The slider carries a bead mill's tube platform straight up and down, 32 mm at up to 35 strokes a second, for 800 hours. Heights count from the centre of the 11.97 mm wrist pin at its lower end, where a connecting rod 13 mm thick, with an eye of 13 mm radius, swings 9° each way and needs about 1 mm of side play. Two oil-filled bushes of 16 mm bore and 30 mm length guide it; the guide is 106 mm long, and its lower face is between 27 and 59 mm above the pin during the stroke. The platform rests on the top end at 189 mm, must not turn on it, and has a socket 17 x 13 mm and 3 mm deep, with the 13 mm along the wrist pin; an M8 stud reaches 16 mm down into the slider. The force along the axis reaches 1,400 N. 300 are made a year.

Wear decides here more than strength. The rod's slant pushes the slider's lower end sideways with up to 1,400 x 0.16 x 0.5 = 112 N, and as that end overhangs, the lower bush takes about twice as much. So it is turned from 42CrMo4, induction hardened where it runs, ground to 15.94 mm and chromed to 15.96 mm, which leaves 0.04 mm for oil in the bushes.

The lower end widens to a 28 mm fork. Its slot is 15.5 mm wide, 1.25 mm more than the rod on each side, and its roof at 17 mm clears the rod's eye by 4 mm in the middle. The roof's corners are rounded to 5.5 mm, so the eye's edges clear them by only 2 mm and touch them after 1.04 mm of side play, which is just enough. The thinnest section, across the pin hole, still has about 66 mm²: 1,400 / 66 = 21 MPa. The fork ends 23 mm above the pin, 4 mm short of the guide at the top of the stroke. The pin hole is 11.95 mm, for a press fit.

Two flats, 12.9 mm apart, key the platform. They start at 174 mm, so they never enter the upper bush. The M8 thread is 20 mm deep.

CAD program (build123d, mm):

```python
"""Slider."""

from build123d import *

M8_DEPTH = 20
WRIST_BORE = 11.95
SLIDER_D, SLIDER_L, SLIDER_FLATS = 15.94, 189, (12.9, 15)  # 15.96 with its chrome
FORK_D, FORK, FORK_GAP, FORK_DEPTH, FORK_R = 28, (-12, 23), 15.5, 17, 5.5
SUB = Mode.SUBTRACT


def rounded(*corners):
    """A polygon from corners (x, y) or (x, y, radius)."""
    with BuildSketch() as s:
        Polygon(*[c[:2] for c in corners], align=None)
        for x, y, r in sorted((c for c in corners if c[2:]), key=lambda c: c[2]):
            fillet(s.vertices().sort_by_distance((x, y))[0], r)
    return s.sketch


def holes(places, d, plane=Plane.XY, depth=400):
    """Cuts holes into the current part, to both sides of the plane."""
    with Locations(*[plane.location * Pos(p) for p in places]):
        Cylinder(d / 2, 2 * depth, mode=SUB)


def window(at, width, height, radius, plane=Plane.XY, depth=400):
    """Cuts an opening with round corners into the current part."""
    with BuildSketch(plane) as s, Locations(at):
        RectangleRounded(width, height, radius)
    extrude(s.sketch, amount=depth, both=True, mode=SUB)


def turned(*corners):
    """A round piece about z, from the corners (radius, z) of its half section."""
    with BuildPart() as p:
        with BuildSketch(Plane.XZ):
            add(rounded(*corners))
        revolve(axis=Axis.Z)
    return p.part


low, high = FORK
r, fork = SLIDER_D / 2, FORK_D / 2
with BuildPart() as p:
    add(turned((0, low), (fork - 1, low), (fork, low + 1), (fork, high - 1), (fork - 1, high), (r, high, 1), (r, SLIDER_L - 0.5), (r - 0.5, SLIDER_L), (0, SLIDER_L)))
    window((0, 0), FORK_GAP, 2 * FORK_DEPTH, FORK_R, Plane.YZ)
    for s in (-1, 1):
        window((s * (SLIDER_FLATS[0] / 2 + 6), SLIDER_L), 12, 2 * SLIDER_FLATS[1], FORK_R, Plane.YZ)
    holes([(0, 0)], WRIST_BORE, Plane.XZ)
    holes([(0, 0)], 8, Plane.XY.offset(SLIDER_L), M8_DEPTH)

result = p.part
```
